The end wall of a robot cabinet is sheet steel below and a clear pane above. This part crosses the opening where they meet and holds both edges.

- Two upright posts, 80 mm square, 304 stainless, have their facing sides 1,040 mm apart. The part's outer face is flush with theirs.
- Datum: the seam, midway between the posts. The steel sheet ends 1 mm below it, the pane 1 mm above.
- Each panel has three M5 screws, 20 mm from the seam, at -320, 0 and +320 mm. They go in from outside; nobody can hold a nut behind.
- The pane's screws sit in bushes with 18 mm flanges.
- Load: pane 5.5 kg, sheet about 4 kg.
- Indoors, wiped down daily.
- 60 a year.

Strength hardly matters here: 100 N at mid-span gives about 3.5 MPa. The part is sized by what has to land on it. I take 80 x 40 rectangular 304 tube with a 1.5 mm wall, sawn square to 1,040 mm so that it welds between the posts.

The 80 mm side faces out. Inside its 3 mm corner radius it gives each panel a 36 mm flat land, with its screw row near the middle and the 18 mm bush flanges well inside the pane's edge. The 40 mm depth leaves room for a 12 mm rivet nut behind the front wall.

Six 7 mm holes, in two rows 40 mm apart, take M5 rivet nuts, because the screws are driven from outside and the back is closed. They are drilled after sawing. The same grade as the posts welds without a change of filler and stands the daily wiping.

The model, in OpenSCAD:

```openscad
// Mid rail.
//
// Between the two posts: it holds the top of the steel sheet and the foot of the pane.
//
// z runs along the rail, x out of the cabinet and y along the posts; the origin is the
// tube's middle, 20 behind its outer face at the seam.

$fn = 96;

RIVET_NUT = 7;  // across
SIDES = [-1, 1];

HALF_Y = 700;
BEVEL = 100;
TUBE = 80;
OPENING_Y = HALF_Y - BEVEL - TUBE;
MID_RAIL = [40, 80];
MID_RAIL_SCREWS = [-320, 0, 320];
LEG_WALL = 1.5;
eps = 0.01;

module rounded_rectangle(w, h, r) {
    offset(r = r)
        square([w - 2 * r, h - 2 * r], center = true);
}

// A sawn length of hollow section, centred along z.
module box_tube(w, h, wall, length) {
    linear_extrude(length, center = true)
        difference() {
            rounded_rectangle(w, h, 2 * wall);
            rounded_rectangle(w - 2 * wall, h - 2 * wall, wall);
        }
}

// Where the thin wall of the tube takes rivet nuts.
module rivet_seats() {
    for (side = SIDES, z = MID_RAIL_SCREWS)
        translate([MID_RAIL[0] / 2 - LEG_WALL - eps, side * MID_RAIL[1] / 4, z])
            rotate([0, 90, 0])
                cylinder(d = RIVET_NUT, h = LEG_WALL + 2 * eps);
}

difference() {
    box_tube(MID_RAIL[0], MID_RAIL[1], LEG_WALL, 2 * OPENING_Y);
    rivet_seats();
}
```
